Between an aluminium heat sink and the backs of two LED boards we need a layer that passes heat and blocks current: the boards' backs have bare copper at 36 V. One sink takes 75 W.

The sink's flat side is 460 x 108 mm, with square corners. From its middle, M3 screws pass through at x ±39.75, ±119.25 and ±198.75, y 40.25, and at x ±53, ±106 and ±185.5, y -27.25. The boards are 0.8 mm thick, and there's a 1.5 mm gap between them at x 0. The screws draw everything together. The layer should also hold the parts in place while they're being screwed. Sinks run at up to 60 °C. Quantity: 16,000 a year.

Grease would pass the heat but can't be trusted to insulate, so I use heat-conducting silicone sheet on glass cloth, self-adhesive on both sides. The cloth keeps it firm under the screws.

It is 0.5 mm thick. At 1.5 W/mK, 75 W spread over 460 x 108 mm costs only 75 x 0.0005 / (1.5 x 0.0497) = 0.5 K on average. Right under each LED it costs more, which has to be measured.

One piece covers the sink, right into its corners, and bridges the gap between the boards, which leaves no bare aluminium beside their edges there. A steel-rule die cuts the outline and the twelve 3.6 mm screw holes in one stroke. The corners are square, like the sink's: rounded to 3 mm, they would leave up to 1.2 mm of bare aluminium at each corner of the sink, with as little as 0.5 mm of air between it and the boards' backs.

CAD program (OpenSCAD, mm):

```openscad
// Thermal pad.

$fn = 96;

M3_CLEAR = 3.6;
COLUMN_PITCH = 26.5;
ROW_PITCH = 22.5;
MODULE_X = 4.5 * COLUMN_PITCH;
MODULE_H = 230;
function grid(c, r) = [(c - 4) * COLUMN_PITCH, (4.5 - r) * ROW_PITCH];
POSTS = [for (r = [0, 9], c = [1, 4, 7]) grid(c, r)];
CLAMP_Y = 1.5 * ROW_PITCH;
CLAMPS = [for (s = [1, -1], c = [-2.5, 0.5, 2.5]) [c * COLUMN_PITCH, s * CLAMP_Y]]; // screws that press a board's middle on its sinks
PAD_T = 0.5;
SINK_L = 460;
SINK_W = 108;
SINK_Y = (MODULE_H - SINK_W) / 2;
eps = 0.01;

// Where these holes of both boards fall on a sink.
function sink_holes(places) =
    [for (s = [-1, 1], p = places) if (p.y > 0) [s * (MODULE_X - p.x), p.y - SINK_Y]];

difference() {
    translate([-SINK_L / 2, -SINK_W / 2, 0])
        cube([SINK_L, SINK_W, PAD_T]); // square corners, to cover the sink's
    for (p = sink_holes(concat(POSTS, CLAMPS)))
        translate([p.x, p.y, -eps])
            cylinder(d = M3_CLEAR, h = PAD_T + 2 * eps);
}
```
